- Gives a wheel's travel to an infrared optical fork, one light-dark cycle per 8 mm or less. The wheel rolls 254 mm per turn, at 54 rpm.
- Datum: flat back of the wheel hub, 52 across; inward, toward the robot, is positive; mm.
- Servo horn on the same axis: 21 across, from 0 to 2.5.
- Fastening points: three 3 mm countersunk screws, heads 6 across, on a 43 circle, driven from the inner side into the wheel.
- Optical fork: 6 wide along the ring's travel; arms cover radius 21 to 34, tips at 4.8; the slot is 5 wide, centred on radius 27.5, and 12.4 from the datum at its floor.
- Room: radius 29.4 up to 2, then radius 29.7 up to 10.5, where the servo's case begins.
- Load: negligible.
- Dust and daylight of a classroom; 200 a year.

At 254 mm per turn, 40 teeth give a cycle every 6.4 mm, inside the 8 mm asked. Teeth and gaps are both about 2.2 mm wide at the fork's radius, so light and dark last equally long.

The ring is a 3 mm disc with its teeth standing up 6.5 mm. They reach 4.7 mm into the fork's slot and stay 2.9 mm off its floor, and 1 mm off the servo's case. They are 2.8 mm thick in a 5 mm slot, which leaves 1.2 mm for runout on the outer side and 0.8 mm on the inner, as the ring curves and the slot is straight.

A 21.4 mm bore centres the disc on the servo horn. The screw heads are countersunk flush, because the fork's tips pass only 1.8 mm above the disc.

I print it in PETG, disc down and teeth up, so it needs no support. The filament must be coloured with carbon black, which stops infrared; a pale one, or one with a black dye, could let light through and blur the count.

The model, in CadQuery:

```python
"""Encoder ring. The teeth point to +z, toward the chassis."""

import math
import cadquery as cq

HORN_D = 21
RIM_SCREW_HOLE = 3.2
WHEEL_PCD = 43
RING_R = 27.5
RING_T = 3
RING_WALL = 2.8
RING_TEETH = 40
TOOTH_H = 6.5
PILOT_FIT = 0.2

# The bore is piloted on a round servo horn
ring = (
    cq.Workplane("XY")
    .circle(RING_R + RING_WALL / 2)
    .circle(HORN_D / 2 + PILOT_FIT)
    .extrude(RING_T)
    .faces("<Z")
    .edges()
    .chamfer(0.4)
)

# The screws lie flush, to pass the optical fork
ring = (
    ring.faces(">Z")
    .workplane(origin=(0, 0, RING_T))
    .polarArray(WHEEL_PCD / 2, -90, 360, 3)
    .cskHole(RIM_SCREW_HOLE, 6, 90)
)

teeth = (
    cq.Workplane("XY")
    .polarArray(RING_R - 0.1, 0, 360, RING_TEETH)
    .rect(RING_WALL, math.pi * RING_R / RING_TEETH)
    .extrude(RING_T + TOOTH_H)
)

result = ring.union(teeth)
```
